An upright post, 112 mm high, has to be held on the side rail of a patient table and be movable by hand without tools. The rail is a 25 x 10 mm stainless bar on edge. Round spacers of 14 mm diameter hold it 19.5 mm off the table's frame, on the rail's centre line, and the rail's end is open. The post's foot is 20 mm across, with an M10 stud 12 mm long pointing down. A hand may pull at the post's tip with 100 N. The clamp is wiped with disinfectant every day, and 150 are wanted a year.

The clamp is slid on from the rail's open end, so it can wrap round the bar and can't fall off when loose. Its hooked section is constant along its length, which makes it an aluminium extrusion, sawn to 64 mm and powder-coated.

The slot is 25.6 x 10.6 mm, 0.6 mm over the rail each way. Two lips reach 4.5 mm behind the bar and leave a 16 mm mouth, which passes the 14 mm spacers.

The front wall is 17.9 mm thick. That leaves about 4 mm each side of an M10 thread, tapped 15 mm deep from above for the post. A pull of 100 N at the tip puts 11 N m on this joint. An M8 thread through the same wall takes a hand knob, which presses the rail back against the lips. It sits 42 mm along from the post, so the two threads don't meet.

The model, in build123d:

```python
"""Post clamp."""

import math
from build123d import *

ZP = (0, 0, 1)
CUT = Mode.SUBTRACT


def slope(angle):
    return math.tan(math.radians(angle))


PITCH = {3: 0.5, 4: 0.7, 5: 0.8, 6: 1, 8: 1.25, 10: 1.5, 12: 1.75, 16: 2, 20: 2.5}
CLAMP_LENGTH = 64
CLAMP_SECTION = [(0, -24, 2), (33, -24, 2), (33, -8, 1), (28.5, -8, 0.5), (28.5, -13.1, 0), (17.9, -13.1, 0), (17.9, 12.5, 0),
                 (28.5, 12.5, 0), (28.5, 8, 0.5), (33, 8, 1), (33, 22, 2), (0, 22, 2)]  # takes the 25 x 10 rail
POST_OFFSET = (-22, 9, 22)
POST_KNOB_X = 20


def outline(corners, inset=0):
    """A face through corners (x, y, radius), its edges moved in by inset."""
    points = [Vector(x, y) for x, y, _ in corners]
    if sum(a.cross(b).Z for a, b in zip(points, points[1:] + points[:1])) < 0:
        return outline(corners[::-1], inset)
    bends = []
    for k, (_, _, radius) in enumerate(corners):
        come, go = (points[k] - points[k - 1]).normalized(), (points[(k + 1) % len(points)] - points[k]).normalized()
        turn = math.atan2(come.cross(go).Z, come.dot(go))
        inward = Vector(ZP).cross(come + go).normalized()
        corner = points[k] + inward * (inset / math.cos(turn / 2))
        side = math.copysign(1, turn)
        radius = radius and max(radius - side * inset, min(radius, 4))
        reach = radius * abs(math.tan(turn / 2))
        bends.append((corner - come * reach, corner + inward * (side * radius * (1 / math.cos(turn / 2) - 1)), corner + go * reach))
    edges = []
    for k, (start, middle, end) in enumerate(bends):
        if (start - bends[k - 1][2]).length > 1e-4:
            edges.append(Edge.make_line(bends[k - 1][2], start))
        if (end - start).length > 1e-4:
            edges.append(Edge.make_three_point_arc(start, middle, end))
    return Face(Wire(edges))


def pad(corners, start, end, plane=Plane.XY, mode=Mode.ADD):
    """Extrudes an outline from start to end along the plane's normal."""
    return extrude(plane.offset(start) * outline(corners), end - start, dir=plane.z_dir, mode=mode)


def boss(diameter, start, end, at=(0, 0), plane=Plane.XY, mode=Mode.ADD):
    """Extrudes a circle from start to end along the plane's normal."""
    return extrude(plane * Pos(*at, start) * Face(Wire.make_circle(diameter / 2)), end - start, dir=plane.z_dir, mode=mode)


def cut_holes(part, places, profile):
    tool = Solid.revolve(Plane.XZ * outline([(r, z, 0) for r, z in profile]), 360, Axis.Z)
    box = part.part.bounding_box(optimal=False)
    reaches = lambda b: all(lo < other_hi - 0.1 and other_lo < hi - 0.1 for lo, hi, other_lo, other_hi in zip(b.min, b.max, box.min, box.max))
    add([t for t in (at * tool for at in places) if reaches(t.bounding_box())], mode=CUT)


def tap_profile(d, start, end):
    """A thread from start down to end, the tap drill three pitches deeper."""
    core, floor = (d - PITCH[d]) / 2, end - 3 * PITCH[d]
    return [(0, floor - core * slope(31)), (core, floor), (core, end), (d / 2, end), (d / 2, start), (0, start)]


def clamp_body():
    pad(CLAMP_SECTION, -CLAMP_LENGTH / 2, CLAMP_LENGTH / 2, Plane.YZ)


with BuildPart() as part:
    clamp_body()
    boss(8, -20, 0, (POST_KNOB_X, 0), Plane.XZ, CUT)
    cut_holes(part, [Pos(*POST_OFFSET)], tap_profile(10, 1, -15))

result = part.part
```
